- Brings a servo drive's protective earth from its metal chassis to two screws at the front. Installers tighten them; the supply has a 16 A breaker.
- x right from the drive's middle, y back from the front face, z up.
- Earth screws: two M4, driven from the front, at x = -17.2 and -7.8, z = 7.4, with 9 mm washers. They clamp just ahead of the plastic front panel.
- Chassis: a flat face at x = -2, looking right, with an M4 thread at y = 34, z = 11.
- Room behind the panel: z = 2 to 13 as far back as y = 11, then up to z = 20. From y = 27 a ledge on the chassis fills it up to z = 5.5.
- The panel is pushed on from the front after this part is in place.
- Dry cabinet air, 40 °C. 10,000 a year.

Two flat contact faces at right angles call for a bent strip. Stamped 2 mm DC01 is cheap and stiff enough to take the installer's screwdriver; zinc plating keeps the contacts from rusting.

The front face is 9.6 mm high and lies 0.4 mm ahead of the panel, so ring terminals clamp on metal and not on plastic. The panel slides over it. One bend leads to a leg along the chassis. The leg steps up once it is past the low space, to meet the screw at z = 11 through a 4.5 mm hole.

Two millimetres of sheet would hold fewer than three M4 threads. Holes of 5 mm are pierced instead, for weld nuts 3.5 mm thick.

The 9 x 2 mm leg conducts about like 2.4 mm² of copper, near the size of the supply wires; only the short necks beside the holes have half that section.

The part in CadQuery (millimetres):

```python
"""Earth tab."""

import cadquery as cq

PLATE_X1 = -2
TAB_X0, TAB_Z, TAB_H, TAB_T, TAB_R, TAB_FACE = -22, 7.4, 9.6, 2, 1, -0.4
EARTH_SCREWS, TAB_SCREW, TAB_LEG_Z = (-17.2, -7.8), (34, 11), (6.5, 15.5)
CLEAR = {3: 3.4, 4: 4.5}

NUT_HOLE = 5
TAB_LEG_END, TAB_JOG = TAB_SCREW[0] + 6, (13.5, 18.5)


def tab_leg():
    """The earth tab's leg behind its bend."""
    points = [
        (bend, z0),
        (TAB_JOG[0], z0),
        (TAB_JOG[1], TAB_LEG_Z[0]),
        (TAB_LEG_END, TAB_LEG_Z[0]),
        (TAB_LEG_END, TAB_LEG_Z[1]),
        (TAB_JOG[1], TAB_LEG_Z[1]),
        (TAB_JOG[0], z1),
        (bend, z1),
    ]
    jog = cq.selectors.BoxSelector(
        (PLATE_X1 - 1, TAB_JOG[0] - 1, z0 - 1), (out + 1, TAB_JOG[1] + 1, TAB_LEG_Z[1] + 1)
    )
    return (
        cq.Workplane("YZ", origin=(PLATE_X1, 0, 0))
        .polyline(points).close()
        .extrude(TAB_T)
        .edges("|X").edges(jog).fillet(1)
        .edges("|X and >Y").fillet(2)
    )


z0, z1, out, bend = TAB_Z - TAB_H / 2, TAB_Z + TAB_H / 2, PLATE_X1 + TAB_T, TAB_FACE + TAB_T + TAB_R + 1

tab = (
    cq.Workplane("XY", origin=(0, 0, z0))
    .polyline([
        (TAB_X0, TAB_FACE),
        (out, TAB_FACE),
        (out, bend),
        (PLATE_X1, bend),
        (PLATE_X1, TAB_FACE + TAB_T),
        (TAB_X0, TAB_FACE + TAB_T),
    ]).close()
    .extrude(TAB_H)
    .edges("|Z and >X and <Y").fillet(TAB_R + TAB_T)
    .edges(cq.selectors.NearestToPointSelector((PLATE_X1, TAB_FACE + TAB_T, TAB_Z))).fillet(TAB_R)
    .edges("|Y and <X").fillet(1)
    .union(tab_leg())
)

earth_holes = (
    cq.Workplane("XZ", origin=(0, TAB_FACE, TAB_Z))
    .pushPoints([(x, 0) for x in EARTH_SCREWS])
    .circle(NUT_HOLE / 2)
    .extrude(-TAB_T)
)
screw_hole = (
    cq.Workplane("YZ", origin=(PLATE_X1, 0, 0))
    .center(*TAB_SCREW)
    .circle(CLEAR[4] / 2)
    .extrude(TAB_T)
)

result = tab.cut(earth_holes).cut(screw_hole)
```
